Job: the piston of a 25 mm double-acting gripper cylinder, 0.7 MPa, 6.4 mm stroke, 6,000 a year. Heights are from its lower face, which stops on a flat cover.

- The rod's shoulder rests at 15 mm. Its 8.96 mm spigot reaches 5 mm down from there, and an M5 x 16 cap screw (head 8.5 x 5 mm) holds it from below. A 7 x 1 mm O-ring in a 7.4 mm groove round the spigot, 11.2 to 12.6 mm up, must keep air from leaking through the joint.
- At the top of the stroke the cylinder's roof is also at 15 mm, with a 14 mm rod guide in its middle. A rubber ring, 20 x 12.4 x 1.5 mm, must meet the roof first.
- There, a 1.6 mm air hole in the wall spans 9.2 to 10.8 mm. The seal must stay below it, and air must get past.
- The seal is 25 x 19 x 2.2 mm.
- A rubber-bonded magnet ring, 24 x 15 x 3 mm, needs its middle within 3 mm of the lower face.

Loads are 344 N up and 236 N down.

Everything is round, so the piston is turned from 6061-T6 bar, which is light and does not shield the magnet. From below, the order is magnet, seal, bumper.

The magnet stretches over a 16 mm bead and grips a 15.2 mm seat. The seal lies in a 19 x 2.5 mm groove between two 24.8 mm lands. The groove ends at 8.3 mm, which is 0.9 mm below the air hole. Above the lands the hub shrinks to 21 mm, leaving a 2 mm ring for air.

The rubber ring sits on the hub, round a 13 mm neck. As the rubber gives, the neck enters the 14 mm guide, so metal does not meet the roof.

A 9 mm pilot bore centres the rod and squeezes its O-ring into the 0.8 mm deep groove. The bore's mouth widens to 9.7 mm in a 20 degree cone, which leads the ring in. The screw's head sits in a 10 mm counterbore, 5.5 mm deep, so it stays 0.5 mm inside the stop face. It clamps 4.2 mm of metal.

The part in CadQuery (millimetres):

```python
"""Piston. Origin on the face that stops on the rear cover."""

from math import radians, tan
import cadquery as cq

EDGE = 0.3  # chamfer of edges, spigots and seats
SEAL_LEAD_ANGLE = 20  # cones that the cylinder's seals pass, ISO 3601-2
PIVOT_X = 18
BORE_D = 25
ROOF_Z = 28.5
REGISTER_DEPTH = 1.5
CLIP_T = 1.2
OPEN_ANGLE, SHUT_ANGLE = 15, 5
LIFT = round(PIVOT_X * tan(radians(OPEN_ANGLE)), 1)  # drive pin above the pivots, open
DROP = round(PIVOT_X * tan(radians(SHUT_ANGLE)), 1)  # and below them, shut
STROKE = LIFT + DROP
COVER_H = 4.4
COVER_Z = REGISTER_DEPTH + CLIP_T
PISTON_Z = COVER_Z + COVER_H + STROKE
PISTON_H = ROOF_Z - PISTON_Z
MAGNET_BORE = 15
MAGNET_T = 3
MAGNET_SEAT_D, MAGNET_SEAT_W = MAGNET_BORE + 0.2, MAGNET_T + 0.1  # the rubber-bonded ring grips it
BEAD_D, BEAD_H, BEAD_TIP_D, BEAD_LEAD_L = 16, 1.2, 14.8, 0.9  # the magnet is stretched over it
PISTON_D, PISTON_LAND = BORE_D - 0.2, 1.5
PISTON_GROOVE_D, PISTON_GROOVE_W = 19, 2.5  # stays 0.9 below the upper orifice
PISTON_BACK_Z = BEAD_H + MAGNET_SEAT_W
PISTON_GROOVE_Z = PISTON_BACK_Z + PISTON_LAND
PISTON_FACE_Z = PISTON_GROOVE_Z + PISTON_GROOVE_W + PISTON_LAND
PISTON_HUB_D, PISTON_NECK_D = 21, 13
BUMPER_T = 1.5
BUMPER_Z = PISTON_H - BUMPER_T
SCREW_WAY_D = 5.5
SCREW_SEAT_D = 10
SCREW_SEAT_L = 5.5
PILOT_D, PILOT_L, PILOT_LEAD = 9, 5, 0.35  # the rod's spigot in the piston
PILOT_BORE_L = PILOT_L + EDGE


def lead_length(step, angle=SEAL_LEAD_ANGLE):
    """Length of a seal's lead-in cone of that radial step."""
    return step / tan(radians(angle))


def turned(*corners):
    """Something round, from its half section (radius, z)."""
    return cq.Workplane("XZ").polyline(corners).close().revolve(360, (0, 0), (0, 1))


def rims(part, d, z):
    """The round edges of diameter d at height z."""
    return part.edges("%CIRCLE").filter(
        lambda e: abs(2 * e.radius() - d) < 1e-3 and abs(e.Center().z - z) < 1e-3
    ).vals()


piston = turned(
    (0, 0), (BEAD_TIP_D / 2, 0), (BEAD_D / 2, BEAD_LEAD_L), (BEAD_D / 2, BEAD_H),
    (MAGNET_SEAT_D / 2, BEAD_H), (MAGNET_SEAT_D / 2, PISTON_BACK_Z), (PISTON_D / 2, PISTON_BACK_Z),
    (PISTON_D / 2, PISTON_GROOVE_Z), (PISTON_GROOVE_D / 2, PISTON_GROOVE_Z),
    (PISTON_GROOVE_D / 2, PISTON_GROOVE_Z + PISTON_GROOVE_W), (PISTON_D / 2, PISTON_GROOVE_Z + PISTON_GROOVE_W),
    (PISTON_D / 2, PISTON_FACE_Z), (PISTON_HUB_D / 2, PISTON_FACE_Z), (PISTON_HUB_D / 2, BUMPER_Z),
    (PISTON_NECK_D / 2, BUMPER_Z), (PISTON_NECK_D / 2, PISTON_H), (0, PISTON_H),
)
piston = piston.newObject(
    rims(piston, PISTON_D, PISTON_BACK_Z) + rims(piston, PISTON_D, PISTON_FACE_Z)
    + rims(piston, PISTON_HUB_D, BUMPER_Z) + rims(piston, PISTON_NECK_D, PISTON_H)
).chamfer(EDGE)

r, floor = PILOT_D / 2, PISTON_H - PILOT_BORE_L
piston = piston.cut(turned(
    (0, floor), (r, floor), (r, PISTON_H - lead_length(PILOT_LEAD)), (r + PILOT_LEAD, PISTON_H), (0, PISTON_H),
))

result = (
    piston.faces("<Z").workplane(origin=(0, 0, 0))
    .cboreHole(SCREW_WAY_D, SCREW_SEAT_D, SCREW_SEAT_L)
)
```
